Each end of a toy's crankshaft needs a crank that moves two legs and can also rock a link for the head; 200,000 are needed a year, and one piece must fit both ends. Measured outwards from the toy's middle, the steel shaft is a 4 mm hexagon ending at 16 mm with a clip up to 8.7, a housing bore of 8.15 mm lies between 9.2 and 11.9, and the link's fork, 13 mm wide, lies from 12.3 to 14.8 and needs a 2.2 mm throw, 95 degrees from the legs' throw. A bar with a 6.2 mm eye (18.2 to 20.4) and a leg carrier with a 6.1 mm bore (20.7 to 29) share one axis 4 mm off the shaft's. The bar can pull with 178 N.

Housing, link, bar and carrier all slide on this piece, so it is moulded in acetal, which runs well with a little grease. All steps grow toward the web, so the tool parts at the web's outer face and needs no side core.

The hexagon bore is 3.94 mm across flats, a light press on the 4 mm shaft that stops rattle. An 8 mm hub is the journal. The eccentric measures 12.8 mm: at 2.2 mm throw its near side lies 6.4 - 2.2 = 4.2 mm from the axis, just outside the hub, so the step between them is no undercut.

A 2.9 mm web carries the 6 mm pin. The bar pulls 1.4 mm from the web, and 178 x 1.4 over 21 mm³ gives 12 MPa. The pin is cored with a 2.2 mm hole, and three blind holes lighten the thick side of the eccentric, to limit sink marks.

The model, in build123d:

```python
"""Crank. Hub, the eccentric that works the head link, web and pin; both sides take the same piece. The hexagon drives it, and the bar and the carrier keep it on."""

from math import asin, atan2, cos, degrees, dist, radians, sin, sqrt, tan
from build123d import *

Z = Vector(0, 0, 1)


def toward(start, length, angle):
    return start[0] + length * cos(radians(angle)), start[1] + length * sin(radians(angle))


def bearing(start, end):
    return degrees(atan2(end[1] - start[1], end[0] - start[0]))


THIN = 1.6
DRAFT = 0.7
PLAY = 0.1
HEAD_AT = (0, -28, 118)
NECK_LEAN = 40
CRANK = (0, 70)
CRANK_ANGLE = -23
THROW = 4
CRANK_PIN_D = 6
SHAFT_AF = 4
SHAFT_L = 32
CRANK_HUB = 9
CRANK_HUB_D = 8
LINK = (12.3, 14.8)
CRANK_WEB = (15, 17.9)
CRANK_PIN_END = 28.5
ECCENTRIC = 2.2
ECCENTRIC_D = 12.8
LINK_PIVOT_Z = -72
LINK_PIVOT = toward(HEAD_AT[1:], LINK_PIVOT_Z, 90 + NECK_LEAN)
LINK_SWING = degrees(asin(ECCENTRIC / dist(LINK_PIVOT, CRANK)))
ECCENTRIC_WAY = bearing(LINK_PIVOT, CRANK) - 90 - LINK_SWING
SLOPE = tan(radians(DRAFT))


def turned(at, way, *profile):
    """A round feature about the line through at; the profile is (diameter, distance along way)."""
    plane, corners = Plane(at, z_dir=way), [(0, profile[0][1]), *profile, (0, profile[-1][1])]
    outline = Wire.make_polygon([plane.from_local_coords((d / 2 * cos(1), d / 2 * sin(1), h)) for d, h in corners])
    return Solid.revolve(Face(outline), 360, Axis(at, way))


def post(at, way, d, start, end):
    """A drafted round post, d across at start and growing toward end."""
    return turned(at, way, (d, start), (d + 2 * SLOPE * abs(end - start), end))


def prism(plane, start, end, *runs, lean=0):
    """An outline on the plane, from start to end; with lean, an anticlockwise one spreads by that draft. A run of points in a list is one smooth curve; single points are joined straight."""
    runs = [[Vector(p) for p in run] if isinstance(run, list) else [Vector(run)] for run in runs]
    corners = [p for run in runs for p in run]
    normals = [(b - a).normalized().cross(Z) for a, b in zip(corners, corners[1:] + corners[:1])]
    mitres = [(m + n) / (1 + m.dot(n)) for m, n in zip(normals[-1:] + normals[:-1], normals)]

    def outline(level):
        lifted = [[plane.from_local_coords(p + mitres[corners.index(p)] * tan(radians(lean)) * abs(level - start) + Z * level) for p in run] for run in runs]
        return Wire([e for run, later in zip(lifted, lifted[1:] + lifted[:1]) for e in ([Edge.make_spline(run)] if len(run) > 1 else []) + [Edge.make_line(run[-1], later[0])]])
    return Solid.make_loft([outline(start), outline(end)], ruled=True) if lean else Solid.extrude(Face(outline(start)), plane.z_dir * (end - start))


def hexagon(across_flats, start, end, lean=0):
    return prism(Plane.XY, start, end, *[toward((0, 0), across_flats / sqrt(3), 60 * k) for k in range(6)], lean=lean)


way = CRANK_ANGLE + 180 - ECCENTRIC_WAY
centre = toward((0, 0), ECCENTRIC, way)
with BuildPart() as crank:
    add(turned((0, 0, 0), Z, (CRANK_HUB_D - 0.4, CRANK_HUB), (CRANK_HUB_D, CRANK_HUB + 0.3), (CRANK_HUB_D, CRANK_WEB[0])))
    add(turned((*centre, 0), Z, (ECCENTRIC_D - 0.6, LINK[0] - PLAY), (ECCENTRIC_D, LINK[0] + 0.2), (ECCENTRIC_D, CRANK_WEB[0]), (ECCENTRIC_D + 3.6, CRANK_WEB[0]), (ECCENTRIC_D + 3.6, CRANK_WEB[1])))
    add(turned((THROW, 0, 0), Z, (CRANK_PIN_D, CRANK_WEB[1]), (CRANK_PIN_D - 0.2, CRANK_PIN_END - 0.4), (CRANK_PIN_D - 0.9, CRANK_PIN_END)))
    add([hexagon(SHAFT_AF - 0.06, 0, SHAFT_L / 2), turned((0, 0, 0), Z, (SHAFT_AF + 1.1, CRANK_HUB - 0.01), (SHAFT_AF - 0.2, CRANK_HUB + 0.6))], mode=Mode.SUBTRACT)  # pressed on against rattle
    add([post((THROW, 0, 0), Z, 2.2, CRANK_WEB[1], 30)] + [post((*toward((0, 0), r, way + turn), 0), Z, 2, CRANK_WEB[1] - THIN, 10) for r, turn in ((6.2, 0), (5.8, 38), (5.8, -38))], mode=Mode.SUBTRACT)

result = crank.part
```
